This part joins a steering motor to the next section of a pit inspection robot. The joint axis is upright; heights count from the motor's middle.

- Motor: its driven horn faces up at +24.5 mm and a free idler faces down at -24.5 mm. Each has an 8 mm pilot standing 4 mm proud and eight M2.5 threads on a 22 mm circle, only 2.5 mm deep. Both are in place when the part goes on from the front. Their rims and pilots have 0.5 mm chamfers.
- Next section: a flat bar, 36 mm high, whose face is 44.75 mm ahead of the axis. M3 screws come through it at ±12 mm across and ±12 mm up; 3 mm dowels stand at ±11.5 mm up.

The horn gives 10.6 N m, and lifting adds a 15 N m tilting moment. The joint swings ±55°. Behind the axis, stay within 19 mm of it; go no lower than -29 mm, screw heads included. Damp air. We need 30 a year.

The part has to reach both discs and slide on from the front. A U does that, with an 8.4 mm slot open at each tip to pass the pilot. Its arms stand 49 mm apart, the same as the discs' faces: the discs' chamfers lead them on, and they spring by the 0.1 mm that the milled gap may be off. It is milled from 6061-T6, with arms 2.5 mm thick and a base of 6 mm. Its inside corners have 5 mm radii, so that an 8 mm cutter, stiff enough for the 36 mm depth, can sweep them.

The slot costs one of the eight screws. Seven remain, and two holes opposite each other are reamed to 3 mm for shoulder screws at the horn. At 10.6 N m each shank carries 482 N.

The tilting moment bends the base. It pulls one arm with 15 / 0.0515 = 291 N, 13.75 mm outside the bar's screws. A U bent from 2.5 mm sheet, in 5052, would be cheaper. Across two 4.2 mm holes for clinch nuts and the dowel hole between them, its base would see 156 MPa, just under a yield of at least 160.

The horn's torque is worse, and rules the sheet out. The upper arm alone brings it to the base, and pulls one side with 10.6 / 0.024 = 442 N, where the tilt gives 146. Counted the same way, that half of a sheet base would see 476 MPa, and bend for good when the motor stalls. A backing plate inside it wouldn't save it: the other side is pushed, and would bend away from the plate over the bar's edge, 7.75 mm from the arm's middle, at 183 MPa. Hence the milled base of 6 mm. Under both loads, (442 + 146) x 13.75 = 8085 N mm bends 13.45 mm of its width between the holes, which sees 100 MPa of its 240.

The base is tapped M3 right through, and the bar's screws must reach at least 4 mm into it. The dowel holes are 3.1 mm. The arms are 36 mm wide with 18 mm tip radii, inside the 19 mm limit.

The model is in FreeCAD.

```python
"""Yaw yoke. A milled U about the joint's axis, which is x; its base lies toward -y."""

import math
import FreeCAD as App
import Part
from FreeCAD import Vector

CLEAR = {2: 2.2, 2.5: 2.9, 3: 3.4, 4: 4.3}
YOKE_THREAD = 3  # M3, tapped through the base
DOWEL_SLIP = 3.1
ARM_T, BASE_T = 2.5, 6  # the base takes the horn's torque from one arm alone
CORNER_R = 5  # outside and inside, where an 8 mm cutter sweeps it
SERVO_D = 44
SERVO_TAIL = 44.75
HORN_H = 2.5
HORN_PCD = 22
PILOT_D = 8
FITTED_HOLE = 3
HORN_FACE = SERVO_D / 2 + HORN_H
YOKE_H = 36
YOKE_JOINT = SERVO_TAIL  # joint's axis to the bar's face
YOKE_BOLTS = [(x, z) for x in (-12, 12) for z in (-12, 12)]
YOKE_WINDOW = 14
YOKE_DOWELS = [(0, -11.5), (0, 11.5)]
SLOT_W = PILOT_D + 0.4


def ring(count, pcd, start=0):
    """Points on a pitch circle."""
    turns = [math.radians(start + 360 * k / count) for k in range(count)]
    return [(pcd / 2 * math.cos(t), pcd / 2 * math.sin(t)) for t in turns]


HORN_BOLTS = ring(8, HORN_PCD, -45)[:7]  # the yoke's slot lies over the eighth, at the arm's tip
FITTED_BOLTS = HORN_BOLTS[1::4]  # opposite each other, across the slot
PLAIN_BOLTS = [at for at in HORN_BOLTS if at not in FITTED_BOLTS]


def line(a, b):
    """A straight edge in the XY plane."""
    return Part.LineSegment(Vector(*a), Vector(*b)).toShape()


def arc(a, b, c):
    """An arc in the XY plane from a through b to c."""
    return Part.Arc(Vector(*a), Vector(*b), Vector(*c)).toShape()


def drill(points, way, d, depth):
    """Holes that enter at the points, in a face that looks that way."""
    return [Part.makeCylinder(d / 2, depth, Vector(*p), Vector(*way) * -1) for p in points]


def channel(left, right, base, t=ARM_T, floor=BASE_T, r=CORNER_R):
    """The base of a milled U and its two corners: outside faces at x = left, x = right and y = base; the arms go on toward +y."""
    inner = base + floor
    top = inner + r
    k = r * (1 - math.sqrt(0.5))  # from a corner's sides to the middle of its arc
    return Part.Face(Part.Wire([
        line((left, top), (left, base + r)),
        arc((left, base + r), (left + k, base + k), (left + r, base)),
        line((left + r, base), (right - r, base)),
        arc((right - r, base), (right - k, base + k), (right, base + r)),
        line((right, base + r), (right, top)),
        line((right, top), (right - t, top)),
        arc((right - t, top), (right - t - k, inner + k), (right - t - r, inner)),
        line((right - t - r, inner), (left + t + r, inner)),
        arc((left + t + r, inner), (left + t + k, inner + k), (left + t, top)),
        line((left + t, top), (left, top)),
    ]))


def yoke_arm(length, r=1.5):
    """An arm as cut: the joint's axis at the origin, its root toward +x. The slot's mouth is rounded by r."""
    half, slot = YOKE_H / 2, SLOT_W / 2
    mid = half * math.sqrt(0.5)
    # centre of the mouth's rounding, and where it meets the arm's round end
    cy = slot + r
    cx = -math.sqrt((half - r) ** 2 - cy ** 2)
    px, py = cx * half / (half - r), cy * half / (half - r)
    return Part.Face(Part.Wire([
        line((length, -half), (length, half)),
        line((length, half), (0, half)),
        arc((0, half), (-mid, mid), (px, py)),
        arc((px, py), (cx - r, cy), (cx, slot)),
        line((cx, slot), (0, slot)),
        arc((0, slot), (slot, 0), (0, -slot)),
        line((0, -slot), (cx, -slot)),
        arc((cx, -slot), (cx - r, -cy), (px, -py)),
        arc((px, -py), (-mid, -mid), (0, -half)),
        line((0, -half), (length, -half)),
    ]))


YAW_ARM_L = YOKE_JOINT - BASE_T - CORNER_R

outside = HORN_FACE + ARM_T
base = channel(-outside, outside, -YOKE_JOINT)
base.translate(Vector(0, 0, -YOKE_H / 2))
part = base.extrude(Vector(0, 0, YOKE_H))

arms, holes = [], []
upright = App.Rotation(Vector(0, -1, 0), Vector(0, 0, 1), Vector(-1, 0, 0), "XYZ")
for x in (-HORN_FACE, outside):
    arm = yoke_arm(YAW_ARM_L)
    arm.Placement = App.Placement(Vector(x, 0, 0), upright)
    arms.append(arm.extrude(Vector(-ARM_T, 0, 0)))
    holes += drill([(x, -along, across) for across, along in PLAIN_BOLTS], (1, 0, 0), CLEAR[2.5], ARM_T)
    holes += drill([(x, y, z) for z, y in FITTED_BOLTS], (1, 0, 0), FITTED_HOLE, ARM_T)
holes += drill([(0, -YOKE_JOINT, 0)], (0, -1, 0), YOKE_WINDOW, BASE_T)
holes += drill([(x, -YOKE_JOINT, z) for x, z in YOKE_BOLTS], (0, -1, 0), YOKE_THREAD, BASE_T)
holes += drill([(x, -YOKE_JOINT, z) for z, x in YOKE_DOWELS], (0, -1, 0), DOWEL_SLIP, BASE_T)

part = part.multiFuse(arms).removeSplitter()
result = part.cut(holes).removeSplitter()
Part.show(result)
```
